- Lifts oil from a bearing's sump to a scraper above the shaft, which feeds the thrust pads. About 6 l/min is wanted, still to be tested.
- Datum: the generator-side face of the shaft's thrust collar; plus is toward the generator.
- Collar: 239.88 mm in diameter, 38 mm wide, with four M6 threads in the datum face on a 216 mm circle.
- Scraper: directly above, at radius 150.3, from −60 to +6.
- Oil surface: 106 mm below the axis.
- Keep clear of a fixed shroud round the collar up to −32, a bearing flange of radius 90 from +0.2, a housing wall from +10.2, and the housing's inside at radius 158.
- Turns at 1,000 rpm, and at 1,900 rpm in a runaway.
- Yearly need: 30.

The disc has to dip in the sump and pass close under a scraper, with fixed parts on both sides. I make it a ring of L-shaped section that sits over the collar. Its 300 mm rim dips 150 − 106 = 44 mm into the oil and passes the scraper with 0.3 mm of gap.

The rim is 36 mm wide. It overlaps the collar by 30 mm, which centres it with 0.12 mm of play and stops 2 mm short of the shroud. A 6 mm lip behind the collar takes the four screws. The lip's 192 mm bore runs round the bearing's flange with 6 mm to spare.

The screws are countersunk because the housing wall is only 4.2 mm beyond the lip. A 6 mm cap head would strike it.

S235 turned from tube is enough: at runaway the rim does 30 m/s, and 7,850 × 30² is 7 MPa. It stays bare, as it lives in oil.

CAD program (build123d, mm):

```python
"""Oil disc."""

from build123d import *

COLLAR_R = 120
OIL_DISC_R, OIL_DISC_W, OIL_DISC_LIP, OIL_DISC_CIRCLE = 150, 36, 6, 216
CLEAR = {3: 3.4, 4: 4.5, 5: 5.5, 6: 6.6, 8: 9, 10: 11, 12: 13.5, 16: 17.5, 20: 22, 24: 26, 30: 33}


def turns(count, start=0):
    return [Rot(0, 0, start + k * 360 / count) for k in range(count)]


def circle_of(d, count, z, start=0):
    return [turn * Pos(d / 2, 0, z) for turn in turns(count, start)]


def raised(places, by):
    return [place * Pos(0, 0, by) for place in places]


def outline(corners):
    """A sketch through corners (x, y) or (x, y, radius)."""
    with BuildSketch(mode=Mode.PRIVATE) as sketch:
        Polygon(*(corner[:2] for corner in corners), align=None)
        for x, y, r in (corner for corner in corners if corner[2:] and corner[2]):
            fillet(sketch.vertices().sort_by_distance((x, y, 0))[0], r)
    return sketch.sketch


def turned(profile, mode=Mode.ADD):
    return revolve(Plane.XZ * outline(profile), Axis.Z, mode=mode)


def countersink(d, at):
    with Locations(*at):
        CounterSinkHole(CLEAR[d] / 2, 1.12 * d, counter_sink_angle=90)  # ISO 10642


OIL_DISC_SCREWS = circle_of(OIL_DISC_CIRCLE, 4, 0, 45)

front, bore = OIL_DISC_LIP - OIL_DISC_W, OIL_DISC_CIRCLE / 2 - 12
with BuildPart() as disc:
    turned([(bore, 0), (COLLAR_R, 0), (COLLAR_R, front + 2), (COLLAR_R + 1, front), (OIL_DISC_R, front), (OIL_DISC_R, OIL_DISC_LIP), (bore, OIL_DISC_LIP)])
    countersink(6, raised(OIL_DISC_SCREWS, OIL_DISC_LIP))

result = disc.part
```
